Load end of a toy crane's cord: a child hangs things on it, or picks up a building block with it.

- Datum: the point where the cord ends, with y up.
- Cord: braided, 2 mm, coming from above. Its end is knotted to a ball of about 3.2 mm, and a child must be able to tie it on.
- Block: a stud 9.48 mm across at its foot, 9.34 mm at its top and 4 mm high, hollow with a 7 mm bore, pressed in from below on the cord's line.
- Load: 0.5 N. The winch gives way at about 1.5 N.
- With the boom level and the cord wound in, the table is about 60 mm below the datum.
- No sharp ends.
- 50,000 a year.

Cord, hook and stud socket lie on one vertical line. At the top is an eye of 11 mm with a 6.4 mm opening. The cord enters through a 2.4 mm hole in its crown, and the 3.2 mm knot stays inside the opening. Fingers don't fit in there, so the child leads the cord out at the side, ties the knot and draws it back in.

The bar is 3.2 mm round, with a bow of 6.5 mm radius. At 1.5 N the bending moment is 1.5 x 6.5 = 10 N mm, and the section modulus 3.2 mm³, so the stress is only about 3 MPa. Hands pull harder than the winch when they take a block off, and the thickness is for them. The tip is rounded.

Under the bow hangs a cup of 12.6 mm, with a socket of 10 mm that is 4.7 mm deep, so there is room for the whole stud. Three ribs in it, 1 to 1.2 mm wide and 0.3 mm high, leave 9.4 mm for the stud. A plain socket of 9.4 mm grips much too hard. It is a closed ring, on average 0.055 mm tighter than the stud: in ABS that presses with about 1.8 MPa on 106 mm², and with a friction of 0.3 it takes some 60 N to push on or pull off. That is too much for a small child, and if the hook is pulled by its eye the bar breaks first, at about 20 N (40 MPa). Between the ribs the cup's 1.3 mm wall can bend, and so can the hollow stud: as free rings they give together about 0.012 mm for each N per mm of rib. At 0.028 mm a side, over 3.6 mm, each rib then presses with some 8 N, and the three hold with 3 x 8 x 0.3 = 7 N. The cup's floor and the stud's foot stiffen them, so the grip is roughly 10 N, which is 20 MPa in the bar. The first mouldings must be tried for this. In all the hook is 41 mm long.

It is moulded in ABS and parted in its own plane. One slide forms the socket, another the cord hole.

The part in CadQuery (millimetres):

```python
"""Hook. It lies in the xy plane, hangs along -y from its eye, and ends in a socket for a stud."""

from math import acos, cos, degrees, radians, sin, sqrt, tan
import cadquery as cq

DRAFT = 0.6
STUD_ROOM = 4.7  # depth of the socket
GRIP_D = 9.4  # what the ribs leave at the socket's mouth, 0.08 less than a stud's foot
CORD_HOLE = 2.4
EYE_D, EYE_BORE, EYE_W = 11, 6.4, 5
HOOK_BAR, HOOK_R, HOOK_NECK_R, HOOK_DROP, HOOK_TIP = 3.2, 6.5, 2.5, 22, 190
HOOK_CUP_D, HOOK_CUP_TOP, HOOK_CUP_H = 12.6, 29, 6.4
HOOK_SOCKET_D, HOOK_RIB = 10, (1, 1.2)  # between the ribs; a rib's width at the socket's mouth and at its floor


def on_bow(angle):
    return HOOK_R * cos(radians(angle)), HOOK_R * sin(radians(angle)) - HOOK_DROP


def turned(*profile):
    """A solid of revolution about z, from (radius, z) corners."""
    return cq.Workplane("XZ").polyline(profile).close().revolve(360, (0, 0, 0), (0, 1, 0))


def rod(d, z0, z1, lean=DRAFT):
    """Diameter d at z0, narrowing toward z1; it widens if lean is negative."""
    return turned((0, z0), (d / 2, z0), (d / 2 - abs(z1 - z0) * tan(radians(lean)), z1), (0, z1))


bend = degrees(acos(HOOK_NECK_R / (HOOK_R + HOOK_NECK_R)))
neck = (0, sqrt((HOOK_R + HOOK_NECK_R) ** 2 - HOOK_NECK_R ** 2) - HOOK_DROP)
path = (
    cq.Workplane("XY")
    .moveTo(0, -EYE_BORE / 2 - 1)
    .lineTo(*neck)
    .tangentArcPoint(on_bow(bend), relative=False)
    .threePointArc(on_bow(-60), on_bow(HOOK_TIP - 360))
)
bar = (
    cq.Workplane("XZ", origin=(0, -EYE_BORE / 2 - 1, 0))
    .circle(HOOK_BAR / 2)
    .sweep(path)
    .faces("%PLANE").faces("<X").edges()
    .fillet(0.4 * HOOK_BAR)
)

cup = (
    cq.Workplane("XY")
    .circle(HOOK_CUP_D / 2)
    .extrude(HOOK_CUP_H)
    .faces("<Z").edges()
    .fillet(1)
)

floor = HOOK_CUP_H - STUD_ROOM
rib = (
    cq.Workplane("YZ", origin=(GRIP_D / 2 - 0.3, 0, 0))
    .polyline([
        (-HOOK_RIB[1] / 2, floor),
        (HOOK_RIB[1] / 2, floor),
        (HOOK_RIB[0] / 2, HOOK_CUP_H),
        (-HOOK_RIB[0] / 2, HOOK_CUP_H),
    ])
    .close()
    .extrude(1)
)

# three ribs grip the stud, and the wall bends between them
socket = rod(HOOK_SOCKET_D, HOOK_CUP_H, floor)
for angle in (0, 120, 240):
    socket = socket.cut(rib.rotate((0, 0, 0), (0, 0, 1), angle))
socket = socket.union(rod(GRIP_D, HOOK_CUP_H, floor))

eye = turned(
    (EYE_BORE / 2, 0),
    (EYE_BORE / 2 + 0.1, -EYE_W / 2),
    (EYE_D / 2 - 0.1, -EYE_W / 2),
    (EYE_D / 2, 0),
    (EYE_D / 2 - 0.1, EYE_W / 2),
    (EYE_BORE / 2 + 0.1, EYE_W / 2),
).edges("<Z or >Z").fillet(0.7)

cord_hole = rod(CORD_HOLE, EYE_D / 2 + 0.1, 0).rotate((0, 0, 0), (1, 0, 0), -90)  # for the cord

result = (
    eye
    .union(bar)
    .union(cup.rotate((0, 0, 0), (1, 0, 0), 90).translate((0, -HOOK_CUP_TOP, 0)))
    .cut(socket.rotate((0, 0, 0), (1, 0, 0), 90).translate((0, -HOOK_CUP_TOP, 0)))
    .cut(cord_hole)
)
```
